A laboratory robot's column is turned by a motor through two belts. This part carries the motor and the shaft between the belts. Datum: the column's axis, x and y horizontal.

1. It hangs under four pillars with M5 threads, at x -64 and 98, y -103 and -63.
2. Motor: NEMA 23, 0.7 kg, standing on top at (58.9, -85.1), shaft down. Pilot 38.1 mm, four holes on a 47.14 mm square.
3. Idler carrier: 26 x 50 mm, on top at (0, -85.1), held by M4 screws 19 mm to each side along y. It slides ±1.5 mm along x, and its shaft, 11 mm across at the collar, passes down through this part.
4. The whole part must shift along y to tension the second belt, which pulls toward the column with up to 270 N besides its pretension, 24 mm above it.
5. A 16 mm post stands at (97, -123).
6. 150 a year.

Everything mounts on one flat face, so this is a flat plate: 6061 aluminium, 178 x 60 x 6 mm, laser-cut and tapped. Six millimetres gives the M4 screws of motor and idler one and a half diameters of thread, so no nuts are needed underneath, where the pulleys run.

The motor's pilot sits in a 38.2 mm hole. The idler's shaft passes through a slot 19 x 16 mm, which leaves 2.5 mm round the 11 mm collar at both ends of its travel.

The four M5 holes are slots, 8.5 x 5.5 mm along y. They let the plate move 1.5 mm each way, so one belt is tensioned by the idler carrier and the other by the plate. Outward, the edge meets the post after 1 mm. That is the limit of the adjustment on that side.

The model, in FreeCAD:

```python
"""Drive plate."""

import math
import FreeCAD as App
import Part
from FreeCAD import Vector

CLEAR = {3: 3.4, 4: 4.5, 5: 5.5, 6: 6.6}  # clearance holes by thread
DRIVE_PLATE_X, DRIVE_PLATE_Y, DRIVE_PLATE_Z = (-72, 106), (-114, -54), (54, 60)
HANGERS = [(x, y) for x in (-64, 98) for y in (-103, -63)]
GT2 = dict(name="GT2", pitch=2, width=6, land=0.254, back=0.38, tooth=0.7, face=7, flange=0.8, hub=4)
GT3 = dict(name="3GT", pitch=3, width=9, land=0.381, back=0.8, tooth=1.15, face=10.3, flange=1.2, hub=5)
BELTS = {"Turn motor belt": (GT3, 16, 40, 68), "Turn belt": (GT3, 20, 80, 110), "Elbow motor belt": (GT2, 16, 80, 116),
         "Elbow belt": (GT2, 20, 80, 180), "Wrist belt": (GT2, 16, 80, 140)}
IDLER_SCREW_Y = 19
ADJUST = 3
TURN_MOTOR = (56.4, 56, 47.14, 38.1, 1.6, 6.35, 21)
UP = Vector(0, 0, 1)


def corners(x, y, at=(0, 0)):
    return [(at[0] + i * x, at[1] + j * y) for i in (-1, 1) for j in (-1, 1)]


def at_z(points, z):
    return [Vector(x, y, z) for x, y in points]


def slots(points, length, width, depth, angle=0):
    r = width / 2
    s = length / 2 - r
    outline = Part.Wire([
        Part.LineSegment(Vector(-s, -r, 0), Vector(s, -r, 0)).toShape(),
        Part.Arc(Vector(s, -r, 0), Vector(s + r, 0, 0), Vector(s, r, 0)).toShape(),
        Part.LineSegment(Vector(s, r, 0), Vector(-s, r, 0)).toShape(),
        Part.Arc(Vector(-s, r, 0), Vector(-s - r, 0, 0), Vector(-s, -r, 0)).toShape(),
    ])
    slot = Part.Face(outline).extrude(UP * depth)
    slot.rotate(Vector(0, 0, 0), UP, angle)
    return [slot.translated(p) for p in points]


def block(xs, ys, zs, r):
    """A box from its limits, with upright edges of radius r."""
    solid = Part.makeBox(xs[1] - xs[0], ys[1] - ys[0], zs[1] - zs[0], Vector(xs[0], ys[0], zs[0]))
    upright = [e for e in solid.Edges if e.BoundBox.ZLength > (zs[1] - zs[0]) / 2]
    return solid.makeFillet(r, upright)


def rods(d, points, way, length):
    return [Part.makeCylinder(d / 2, length, p, way) for p in points]


def pulley_radius(form, teeth):
    return teeth * form["pitch"] / (2 * math.pi)


def belt_centres(name):
    """The distance between the axes at which the belt is taut."""
    form, n1, n2, teeth = BELTS[name]
    r1, r2, centres = pulley_radius(form, n1), pulley_radius(form, n2), 100
    for _ in range(30):
        lean = math.asin((r1 - r2) / centres)
        centres = (teeth * form["pitch"] - r1 * (math.pi + 2 * lean) - r2 * (math.pi - 2 * lean)) / (2 * math.cos(lean))
    return centres


TURN_IDLER = (0, -belt_centres("Turn belt"))
TURN_MOTOR_AT = (belt_centres("Turn motor belt"), TURN_IDLER[1])


def idler_screws(at):
    return [(at[0], at[1] + side * IDLER_SCREW_Y) for side in (-1, 1)]


t = DRIVE_PLATE_Z[1] - DRIVE_PLATE_Z[0]
plate = block(DRIVE_PLATE_X, DRIVE_PLATE_Y, DRIVE_PLATE_Z, 6)
cuts = rods(TURN_MOTOR[3] + 0.1, at_z([TURN_MOTOR_AT], DRIVE_PLATE_Z[0]), UP, t)  # NEMA 23 face
cuts += rods(4, at_z(corners(TURN_MOTOR[2] / 2, TURN_MOTOR[2] / 2, TURN_MOTOR_AT) + idler_screws(TURN_IDLER), DRIVE_PLATE_Z[0]), UP, t)
cuts += slots(at_z([TURN_IDLER], DRIVE_PLATE_Z[0]), 16 + ADJUST, 16, t)
cuts += slots(at_z(HANGERS, DRIVE_PLATE_Z[0]), CLEAR[5] + ADJUST, CLEAR[5], t, 90)

result = plate.cut(cuts)
Part.show(result)
```
